This is the outer skin between the wheels on one side of a delivery robot; one shape should serve both sides.

Datum: ground, centreline and mid-wheelbase. Axles are at x = ±400, height 250; tyres are 500 mm in diameter and rise 25 mm. The end shells meet the panel over the axles, 417 mm out, with a nearly flat fender top near height 565. Under each fender end, at x = ±373 and 317 mm out, a boss bonded to the panel is screwed with M5 to a stay of the steel frame, through a 7 mm hole. A 3 mm liner is bonded into each arch. The deck covers the panel's top edge: it reaches 319 mm out, with its underside at height 567. Between the wheels a bracket stands 414.9 mm out. Its M5 nuts are at x = ±81, height 320, and x = ±50, height 367. Two more at x = ±50 lie on a shoulder that runs from 418 mm out at height 452 to 322 mm out at 564; they are 46 mm up the slope from its lower edge. The screws at x = ±50 also hold a camera plate, and those at x = ±81 a hatch on one side of the robot and an open frame round the switches on the other. A 44 mm camera sits at height 420. Hands must reach switches within x = ±62, heights 200 to 290.

The panel comes off for battery changes. Sun, stones, -15 to 45 °C. 40 a year.

Forty a year won't pay for an injection tool, so I vacuum form 3 mm ASA, which stands sunlight, over a raised tool. The router then cuts everything that needs a true edge.

The face lies 418 mm out, which puts its inside on the bracket. It breaks into the 49 degree shoulder and swells into fenders toward the axles. The panel stops 2.5 mm short of each axle. Ending there keeps each arch open at the end, and the piece lifts off its tool.

The sun sets the width of the seam. With the end shell's own 1 mm it is 3.5 mm wide. ASA grows about 0.083 mm per metre and degree more than the steel frame, so from 20 to 60 °C the panel's half gains 1.3 mm and the end shell, which is held at its nose, as much again: 2.7 mm in all, which leaves 0.8 mm open. Were the panel to stop only 1 mm short as well, the seam would be 0.7 mm too narrow. I ask the liners' designer to end this panel's liners 2.5 mm short of the axle too, level with the panel. The bosses move 1.2 mm, and an M5 screw has only 1 mm each way in a 7 mm hole, so I ask the frame's designer for 8 mm holes in the stays.

The arches have a radius of 296 mm, which leaves 21 mm over a tyre at full bump, or 18 mm with the liner in. The lower edge is at 128 mm. A window of 136 x 110 mm clears the switches by 6 mm at the sides and 10 mm above and below; its corners are rounded to 8 mm. The camera gets a 45 mm hole and the M5 screws six 6 mm ones. The outside is painted.

The model, in CadQuery:

```python
"""Side panel."""

import math
import cadquery as cq

TYRE_D = 500
WHEELBASE, TRACK = 800, 720
AXLE_X = WHEELBASE / 2
AXLE_Z = TYRE_D / 2
SKIN = [
    # sill            belly             belt              crease            gutter            deck edge         under the deck
    [(0, 418, 90), (0, 418, 230), (0, 418, 338), (0, 418, 452), (0, 394, 480), (0, 322, 564), (0, 250, 572)],
    [(-70, 418, 90), (-70, 418, 230), (-70, 418, 338), (-70, 418, 452), (-70, 394, 480), (-70, 322, 564), (-70, 250, 572)],
    [(-130, 418, 90), (-130, 418, 230), (-130, 418, 338), (-130, 418, 452), (-130, 394, 480), (-130, 322, 564), (-130, 250, 572)],
    [(-180, 418, 90), (-180, 418, 230), (-180, 418, 338), (-180, 418, 462), (-180, 382, 494), (-180, 322, 564), (-180, 250, 572)],
    [(-245, 418, 90), (-245, 418, 230), (-245, 418, 338), (-245, 418, 522), (-245, 352, 529), (-245, 322, 564), (-245, 250, 572)],
    [(-320, 418, 90), (-320, 418, 230), (-320, 418, 338), (-320, 418, 553), (-320, 350, 554), (-320, 318, 565), (-320, 250, 572)],
    [(-400, 416, 90), (-400, 417, 230), (-400, 417, 338), (-400, 417, 561), (-400, 365, 563), (-400, 320, 565), (-400, 250, 571)],
    [(-480, 408, 90), (-480, 414, 230), (-480, 414, 338), (-480, 414, 552), (-480, 365, 559), (-480, 320, 563), (-480, 250, 569)],
    [(-545, 400, 90), (-560, 410, 230), (-570, 411, 338), (-570, 411, 515), (-560, 368, 544), (-550, 320, 561), (-535, 250, 567)],
    [(-605, 384, 90), (-650, 406, 230), (-670, 408, 338), (-665, 408, 464), (-630, 363, 522), (-598, 318, 559), (-560, 238, 565)],
    [(-658, 356, 90), (-720, 387, 230), (-746, 401, 338), (-744, 399, 436), (-686, 350, 503), (-616, 308, 558), (-570, 220, 564)],
    [(-676, 298, 90), (-750, 315, 230), (-777, 325, 338), (-775, 320, 446), (-702, 288, 506), (-625, 268, 559), (-574, 195, 564)],
    [(-688, 220, 90), (-770, 228, 230), (-797, 232, 338), (-796, 230, 455), (-714, 208, 509), (-632, 195, 561), (-577, 148, 565)],
    [(-700, 150, 90), (-780, 150, 230), (-806, 150, 338), (-806, 150, 458), (-722, 140, 510), (-638, 132, 562), (-580, 102, 566)],
    [(-704, 100, 90), (-782, 100, 230), (-806, 100, 338), (-806, 100, 458), (-722, 94, 510), (-638, 88, 562), (-580, 68, 566)],
    [(-706, 50, 90), (-783, 50, 230), (-806, 50, 338), (-806, 50, 458), (-722, 47, 510), (-638, 44, 562), (-580, 34, 566)],
    [(-706, 0, 90), (-783, 0, 230), (-806, 0, 338), (-806, 0, 458), (-722, 0, 510), (-638, 0, 562), (-580, 0, 566)],
]
BLENDS, RIBS = (60, 16, 16, 14, 12), 3  # how far each line of the skin is blended; ribs between two stations
(_, SIDE_Y, CREASE_Z), (_, EDGE_Y, EDGE_Z) = SKIN[0][3], SKIN[0][5]
SHOULDER = math.atan2(EDGE_Z - CREASE_Z, SIDE_Y - EDGE_Y)
WALL = 3
SILL_Z = 128
ARCH_R = 296
SEAM = 2.5  # from the panel's end to the axle: the shell grows in the sun
SHELL_IN = 310
TRIM_R = 8
CAMERA_Z = 420
CAMERA_D = 44
PLATE_SCREWS, PLATE_SCREW_UP = [(-50, 367), (50, 367)], 46
HATCH_SCREWS = [(-81, 320), (81, 320)]
WINDOW = (136, 190, 300)
ROOF_Z = 1035


def blended(points, per):
    """Points on the smooth curve that a row of corners guides."""
    p = [points[0] * 2 - points[1], *points, points[-1] * 2 - points[-2]]
    weights = [((1 - t) ** 3, 3 * t**3 - 6 * t * t + 4, -3 * t**3 + 3 * t * t + 3 * t + 1, t**3) for t in (i / per for i in range(per))]
    return [sum((q * (f / 6) for q, f in zip(p[k:k + 4], w)), cq.Vector()) for k in range(len(points) - 1) for w in weights] + [points[-1]]


def skin_ribs():
    """The skin from the tail along the +y side, round the nose, to the middle of the -y side: ribs of (point, outward normal)."""
    stations = [[(-x, y, z) for x, y, z in s] for s in SKIN[:0:-1]] + SKIN + [[(x, -y, z) for x, y, z in s] for s in SKIN[-2::-1]]
    ribs = []
    for s in ([cq.Vector(*p) for p in s] for s in stations):
        eased = [p + (q - p) * min(d / max((q - p).Length, 1), 1 / 3) for a, p, b, d in zip(s, s[1:], s[2:], BLENDS) for q in (a, p, b)]
        ribs.append(blended([s[0], *eased, s[-1]], 2))
    net = list(zip(*(blended(list(rail), RIBS) for rail in zip(*ribs))))

    def at(i, j):
        return net[min(max(i, 0), len(net) - 1)][min(max(j, 0), len(net[0]) - 1)]

    return [[(at(i, j), (at(i + 1, j) - at(i - 1, j)).cross(at(i, j + 1) - at(i, j - 1)).normalized()) for j in range(len(net[0]))] for i in range(len(net))]


MIDDLE = (len(SKIN) - 1) * RIBS
SIDE_RIBS = (MIDDLE - 7 * RIBS, MIDDLE + 7 * RIBS)


def skin_curves(span, offset):
    """The ribs of a span, moved outward by offset; the first and the last lie square to x."""
    source = skin_ribs()[span[0]:span[1] + 1]
    ribs = [[p + n * offset for p, n in rib] for rib in source]
    for k in (0, -1):
        ribs[k] = [cq.Vector(source[k][10][0].x, p.y, p.z) for p in ribs[k]]
    return [cq.Edge.makeSpline(rib, parameters=list(range(len(rib)))) for rib in ribs]


def skin(span, outer, inner):
    """A wall that lies between two offsets of the skin."""
    sections = []
    for a, b in zip(skin_curves(span, outer), skin_curves(span, inner)):
        top = cq.Edge.makeLine(a.endPoint(), b.endPoint())
        bottom = cq.Edge.makeLine(b.startPoint(), a.startPoint())
        sections.append(cq.Wire.assembleEdges([a, top, b, bottom]))
    return cq.Solid.makeLoft(sections)


bounds = cq.Workplane("XY", origin=(0, SHELL_IN, SILL_Z)).box(
    2 * (AXLE_X - SEAM), SIDE_Y + 10 - SHELL_IN, ROOF_Z - SILL_Z, centered=(True, False, False)
)
arches = cq.Workplane("XZ").pushPoints([(-AXLE_X, AXLE_Z), (AXLE_X, AXLE_Z)]).circle(ARCH_R).extrude(-TRACK)

side = cq.Workplane("XZ", origin=(0, SIDE_Y + 1, 0))
window = (
    side.center(0, (WINDOW[1] + WINDOW[2]) / 2)
    .rect(WINDOW[0], WINDOW[2] - WINDOW[1])
    .extrude(12)
    .edges("|Y")
    .fillet(TRIM_R)
)
camera = side.pushPoints([(0, CAMERA_Z)]).circle(CAMERA_D / 2 + 0.5).extrude(12)
side_screws = side.pushPoints(PLATE_SCREWS + HATCH_SCREWS).circle(3).extrude(6)

# the camera plate's upper screws stand square to the shoulder
shoulder = cq.Plane((0, SIDE_Y, CREASE_Z), (-1, 0, 0), (0, math.sin(SHOULDER), math.cos(SHOULDER)))
shoulder_screws = (
    cq.Workplane(shoulder)
    .workplane(offset=1)
    .pushPoints([(x, PLATE_SCREW_UP) for x, _ in PLATE_SCREWS])
    .circle(3)
    .extrude(-6)
)

result = (
    cq.Workplane(obj=skin(SIDE_RIBS, 0, -WALL))
    .intersect(bounds)
    .cut(arches)
    .cut(window)
    .cut(camera)
    .cut(side_screws)
    .cut(shoulder_screws)
)
```
